Under the foam of a saddle-shaped stool seat lies a stiff base; please design it.

Origin at the post's axis, x to the rear. The plan matches the foam: corners at (-241, 0), (-66, ±276), (84, ±236) and (180, ±143) mm, rounded by 60, 130, 140 and 150 mm. The post's bracket is screwed on from below at (±78.5, ±78.5), and the backrest's channel at (90, ±39) and (146, ±39), all with M8 screws into tee nuts that need 10 mm holes and are 9.5 mm deep below their flange.

Foam is glued on top and must be able to breathe when someone sits down. The covers are pulled round the lower rim and stapled underneath, about 12 mm in.

The seat carries 1,870 N; allow for half of that acting 150 mm to one side. Yearly need: 8,000.

Staples, glue and tee nuts all hold in plywood, and a router cuts this outline and every hole from a flat sheet without a mould. I take 15 mm, which holds the 9.5 mm tee nuts with wood to spare.

For strength I look at the line through the bracket's screws. With 935 N acting 150 mm out, the lever is 71.5 mm and the moment 67 Nm. Less two screw holes, the board is about 350 mm long there, so its modulus is 13,100 mm³ and the stress 5 MPa, low for plywood.

Eight 10 mm holes take the tee nuts. Seven vents of 50 mm let air in and out of the foam: one in the nose and three along each side, outside the bracket's screws, where the bending has already fallen. The lower rim is rounded by 3 mm so that the covers turn under it without being cut.

The part in FreeCAD (millimetres):

```python
"""Seat board."""

import FreeCAD as App
import Part
from FreeCAD import Vector
from math import cos, radians, sin

SEAT_CORNERS = [(-241, 0, 60), (-66, 276, 130), (84, 236, 140), (180, 143, 150)]  # x, y, radius
BOARD_T = 15
HEM_R = 3
VENT_D, VENTS = 50, [(-150, 0), *((x, y) for x in (-70, 0, 70) for y in (-160, 160))]
TEE_HOLE = 10
BRACKET_R = 111  # holes on the 222 diagonal of spare seat plates
PLATE_FROM = 76
PLATE_HOLES = [(x, y) for x in (14, 70) for y in (-39, 39)]
BRACKET_HOLES = [(BRACKET_R * cos(radians(a)), BRACKET_R * sin(radians(a))) for a in range(45, 360, 90)]
SEAT_HOLES = BRACKET_HOLES + [(PLATE_FROM + x, y) for x, y in PLATE_HOLES]

corners = SEAT_CORNERS + [(x, -y, r) for x, y, r in SEAT_CORNERS[:0:-1]]

points = [Vector(x, y, 0) for x, y, r in corners[::-1]]
outline = Part.makePolygon(points + points[:1])
board = Part.Face(outline).extrude(Vector(0, 0, BOARD_T))
for x, y, r in corners:
    middle = Vector(x, y, BOARD_T / 2)
    edge = min(board.Edges, key=lambda e: e.CenterOfMass.distanceToPoint(middle))
    board = board.makeFillet(r, [edge])

board = board.makeFillet(HEM_R, [e for e in board.Edges if e.CenterOfMass.z < 0.01])

holes = [Part.makeCylinder(TEE_HOLE / 2, BOARD_T + 2, Vector(x, y, -1)) for x, y in SEAT_HOLES]
holes += [Part.makeCylinder(VENT_D / 2, BOARD_T + 2, Vector(x, y, -1)) for x, y in VENTS]
board = board.cut(holes)

result = board
Part.show(result)
```
